Across the front of a toy carousel's top beam goes a straight toothed piece. Here it is trim and drives nothing, but children reuse it in their own machines, where it must work.
- Datum: the middle of the beam's front face; x along the beam, z out of it.
- Two 5.0 mm pins with 6.0 mm collars stand out of the beam at x = ±27. Their barbs open about 8 mm from the face and need a 6.2 mm recess there.
- Teeth mesh with kit gears of module 1 and 20 degrees.
- The kit's beams and axles lie on a 9 mm grid. An 18-tooth gear that runs on the teeth has its axle 13.5 mm from the beam's front face.
- The kit's motor can put 0.19 N m on an 18-tooth gear, or 21 N at the teeth.
- In the carousel a gear turns 5.5 mm above the centreline.
- The piece is handled by children of 8 and over, indoors.
- One per kit, 50,000 kits a year.

The pins need 9 mm of depth, but the teeth don't. The ends are therefore round bosses 9 mm high, and the bar between them drops to a 3.25 mm back with teeth 2.25 mm high. Thirteen teeth at 3.14 mm pitch take up 41 mm of the 54 mm between pin centres. Small gussets stiffen the bosses toward the bar.

The kit's grid sets the thickness of the back. An 18-tooth gear, with its pitch radius of 9 mm, needs the teeth's pitch line at 13.5 − 9 = 4.5 mm from the beam. That line lies 1.25 mm above the roots, so the back is 4.5 − 1.25 = 3.25 mm thick, and the gear's tips clear the roots by 0.25 mm. With a back of 3.9 mm the teeth would stand 0.65 mm too far out, and the gear's tips would run 0.4 mm into the tooth roots and jam. The pockets are 2.05 mm deep, which keeps 1.2 mm under the roots.

At 21 N on one tooth tip, 6 × 21 × 2.25 / (8.9 × 2.43²) gives about 5 MPa. Plain ABS is enough.

Teeth over a solid back would make a thick section that sinks. Five pockets in the back leave 1.2 mm under the tooth roots and walls of about the same thickness. They are hidden against the beam. Teeth, holes and pockets all draw along z, so an injection mould parted at the back needs no slides. The piece is 62.9 mm long and 8.9 mm wide, which leaves 1 mm under the turning gear.

CAD program (CadQuery, mm):

```python
"""Rack. Its back lies on z = 0; teeth and end bosses stand up."""

from math import pi, radians, tan
import cadquery as cq

PITCH = 9
HALF = PITCH / 2
LINK_WIDTH = 8.9
DRAFT = 0.6  # degrees
HOLE = 5.1
SINK, SINK_DEPTH = 6.2, 1.1  # counterbore for a pin's collar or barbs
RACK_TEETH, RACK_BACK, RACK_SPAN = 13, 3.25, 6 * PITCH  # this back puts the pitch line 4.5 from the beam, for an 18-tooth gear on the grid
KIT_MODULE = 1
PRESSURE = radians(20)
BACKLASH = 0.05
SLOPE = tan(radians(DRAFT))


def pin_hole():
    """The room of one pin hole along z, drafted from its waist, with a counterbore at each face."""
    waist = HOLE / 2
    floor = HALF - SINK_DEPTH
    floor_radius = SINK / 2 - SINK_DEPTH * tan(radians(1))
    return (
        cq.Workplane("XZ")
        .polyline([
            (0, -HALF),
            (SINK / 2, -HALF),
            (floor_radius, -floor),
            (waist + floor * SLOPE, -floor),
            (waist, 0),
            (waist + floor * SLOPE, floor),
            (floor_radius, floor),
            (SINK / 2, HALF),
            (0, HALF),
        ])
        .close()
        .revolve(360, (0, 0), (0, 1))
    )


depth, step = 2.25 * KIT_MODULE, pi * KIT_MODULE
foot = step / 2 + 2.5 * KIT_MODULE * tan(PRESSURE) - BACKLASH
tip = foot - 2 * depth * tan(PRESSURE)

# the room above the back, around the teeth
outline = [(-RACK_SPAN / 2, RACK_BACK)]
for i in range(RACK_TEETH):
    x = (i - (RACK_TEETH - 1) / 2) * step
    outline += [
        (x - foot / 2, RACK_BACK),
        (x - tip / 2, RACK_BACK + depth),
        (x + tip / 2, RACK_BACK + depth),
        (x + foot / 2, RACK_BACK),
    ]
outline += [
    (RACK_SPAN / 2, RACK_BACK),
    (RACK_SPAN / 2, RACK_BACK + PITCH),
    (-RACK_SPAN / 2, RACK_BACK + PITCH),
]
room = cq.Workplane("XZ").polyline(outline).close().extrude(PITCH, both=True)

rack = (
    cq.Workplane("XY")
    .slot2D(RACK_SPAN + LINK_WIDTH, LINK_WIDTH)
    .extrude(PITCH, taper=DRAFT)
    .cut(room)
)

for side in (-1, 1):
    boss = cq.Solid.makeCone(
        LINK_WIDTH / 2,
        LINK_WIDTH / 2 - PITCH * SLOPE,
        PITCH,
        pnt=cq.Vector(side * RACK_SPAN / 2, 0, 0),
    )
    rack = rack.union(cq.Workplane(obj=boss))

# gussets of the bosses
for side in (-1, 1):
    gusset = (
        cq.Workplane("XZ")
        .polyline([
            (side * (RACK_SPAN / 2 - 6.4), RACK_BACK),
            (side * (RACK_SPAN / 2 - 3.5), RACK_BACK),
            (side * (RACK_SPAN / 2 - 3.5), PITCH - 1),
        ])
        .close()
        .extrude(0.7, both=True)
    )
    rack = rack.union(gusset)

for side in (-1, 1):
    rack = rack.cut(pin_hole().translate((side * RACK_SPAN / 2, 0, HALF)))

# coring of the back
pockets = (
    cq.Sketch()
    .rarray(PITCH, 1, 5, 1)
    .rect(PITCH - 1.2, LINK_WIDTH - 2.6)
    .reset()
    .vertices()
    .fillet(0.6)
    .reset()
)
coring = cq.Workplane("XY").placeSketch(pockets).extrude(RACK_BACK - 1.2, taper=1)

result = rack.cut(coring)
```
